A welded sheet housing surrounds the drive at each end of a laser cutter's gantry. Its rear overhangs the aluminium saddle that it rides on, and this part supports it there.

Datum: the saddle's rear edge and the inside of the housing's inboard wall (mm).
- The saddle's top is flat, from 26 to 211 outward.
- M6 threads in the saddle, 13 ahead of its edge, 39 and 99 outward.
- A cable opening in the saddle, from 58 to 18 ahead of the edge and 112 to 202 outward, must stay clear.
- The part is welded to the housing's rear wall, 74 behind the edge, to its outboard wall, 224 outward, and to its inboard wall, at 0.
- A person may lean on the housing: 300 N at the rear wall.
- Left and right housings are mirror images; one part number is wanted.
- Yearly need: 400.

The part is a flat bracket: it lies on the saddle, takes two M6 screws and reaches back to the housing's walls. Being flat with plain holes, it can be turned over for the other side, so one laser-cut blank serves both ends.

Its body is 101 x 224 mm. The inboard half reaches 27 mm onto the saddle to hold the screws. From 111 mm outward the edge steps back by 13 mm, which keeps it 4 mm behind the cable opening. A 5 mm chamfer clears the seam in the housing's corner.

Thickness comes from the lean. 300 N at the rear wall has a 74 mm lever to the saddle's edge. If only the 111 mm beside the screws resists, 5 mm plate sees 300 x 74 / 462 = 48 MPa.

S235 plate welds readily to the housing's thinner sheet, and both are powder coated together.

The model, in FreeCAD:

```python
"""Housing floor. Stands the rear of a housing on its saddle.
x runs rearward from the gantry's middle, with the saddle's rear edge at x = 363; y runs outward from the inside of the inboard wall; z = 0 is at mid-thickness."""

import math
import FreeCAD as App
import Part
from FreeCAD import Vector

SKIN = 2  # sheet of most covers
TUBE = 150
GIRDER_H = 250
SILL_Z = 130
GIRDER_Z = SILL_Z + 2 * TUBE
GIRDER_TOP = GIRDER_Z + GIRDER_H
PAD_T = 25
PAD_TOP = GIRDER_TOP + PAD_T
Y_GUIDE_HEIGHT = 45  # size 30
SADDLE_T = 30
SADDLE_Z = PAD_TOP + Y_GUIDE_HEIGHT
SADDLE_TOP = SADDLE_Z + SADDLE_T
CABLE_WINDOW = (40, 90)
CABLE_WINDOW_AT = (325, 1044)
HOUSING_X = (-155, 475)
HOUSING_Y = (885, 1175)
HOUSING_CREASE = 935
HOUSING_LOW = 778
HOUSING_TAPER_X = 36
HOUSING_TAPER_Y = 63
HOUSING_FLOOR_T = 5
CLEARANCE = {3: 3.4, 4: 4.5, 5: 5.5, 6: 6.6, 8: 9, 10: 11, 24: 26}


def prism(points, z, depth):
    points = [Vector(x, y, z) for x, y in points]
    return Part.Face(Part.makePolygon(points + points[:1])).extrude(Vector(0, 0, depth))


def inset(taper):
    slope = taper / (HOUSING_CREASE - HOUSING_LOW)
    return taper + SKIN * math.hypot(1, slope) - slope * (SADDLE_TOP - HOUSING_LOW)


rear, width = HOUSING_X[1] - inset(HOUSING_TAPER_X), HOUSING_Y[1] - inset(HOUSING_TAPER_Y) - HOUSING_Y[0] - SKIN
front, step, past_cables = 336, 111, CABLE_WINDOW_AT[0] + CABLE_WINDOW[0] / 2 + 4
floor = prism([(front, 0), (rear, 0), (rear, width - 5), (rear - 5, width), (past_cables, width), (past_cables, step), (front, step)], -HOUSING_FLOOR_T / 2, HOUSING_FLOOR_T)
holes = [
    Part.makeCylinder(CLEARANCE[6] / 2, HOUSING_FLOOR_T + 1, Vector(350, y - HOUSING_Y[0] - SKIN, -HOUSING_FLOOR_T / 2 - 0.5))
    for y in (926, 986)
]

result = floor.cut(holes)
Part.show(result)
```
